Two of these clips, 6,000 a year, hold a breaker down on a flat steel seat inside an indoor power box. Each is fixed by one M4 screw with an 8 mm washer, and the screw's axis on the seat is the datum.

The breaker's end face is 11 mm away. A pocket in it is 5 mm deep, 14.4 mm wide and 3 mm high, and its floor is 8 mm above the seat; the clip presses on that floor. Switching pushes the handle along the breaker's length with up to 30 N, 75 mm above the seat. The breaker is 103 mm long and must not rock or rattle, though its moulded height varies a little.

The handle tries to tip the breaker with 30 × 75 = 2,250 N mm. Over about 100 mm that lifts one end with 23 N, so each clip must press harder than that, and springily, since the height varies.

I use 301 stainless spring strip, 0.76 mm thick and 14 mm wide, laser cut and formed on a multi-slide. The toe is bent 5 degrees further than it sits, and the screw draws it down; I estimate 65 N, to be tested.

The clip is a Z. Its sole has a 4.8 mm hole and a heel 6.5 mm behind the screw, the web rises 7.5 mm in front of it, and the toe lies 8 mm up. The toe enters the pocket by 4.5 mm, leaving 0.5 mm at its end. The bends have a 3.1 mm inside radius, four thicknesses, as hard spring strip needs. The sole still stays flat for 4 mm in front of the screw, enough for the washer.

The model, in FreeCAD:

```python
"""Breaker foot. Origin: under the screw. The toe reaches along +y and presses on the breaker's ledge.
Drawn as it sits, screwed down; it is made with the toe bent 5 degrees further toward the seat."""

import FreeCAD as App
import Part
from FreeCAD import Vector

SCREW_CLEAR = 4.8
BREAKER_L = 103
LEDGE, POCKET = 8, 5  # for its feet
FOOT_T, FOOT_BEND, FOOT_W, FOOT_SCREW, FOOT_HEEL, FOOT_WEB = 0.76, 3.1, 14, 62.5, 6.5, 7.5
FOOT_TIP = FOOT_SCREW - BREAKER_L / 2 + POCKET - 0.5

near, far = FOOT_WEB - FOOT_T / 2, FOOT_WEB + FOOT_T / 2  # the two sides of the web
top = LEDGE + FOOT_T


def edge_at(shape, y, z):
    return min(shape.Edges, key=lambda e: e.CenterOfMass.distanceToPoint(Vector(0, y, z)))


profile = [
    (-FOOT_HEEL, 0), (far, 0), (far, LEDGE), (FOOT_TIP, LEDGE),
    (FOOT_TIP, top), (near, top), (near, FOOT_T), (-FOOT_HEEL, FOOT_T),
]
points = [Vector(-FOOT_W / 2, y, z) for y, z in profile]
foot = Part.Face(Part.makePolygon(points + points[:1])).extrude(Vector(FOOT_W, 0, 0))

inside = [edge_at(foot, near, FOOT_T), edge_at(foot, far, LEDGE)]
foot = foot.makeFillet(FOOT_BEND, inside)
outside = [edge_at(foot, far, 0), edge_at(foot, near, top)]
foot = foot.makeFillet(FOOT_BEND + FOOT_T, outside)

screw = Part.makeCylinder(SCREW_CLEAR / 2, LEDGE, Vector(0, 0, -LEDGE / 2))

result = foot.cut(screw)
Part.show(result)
```
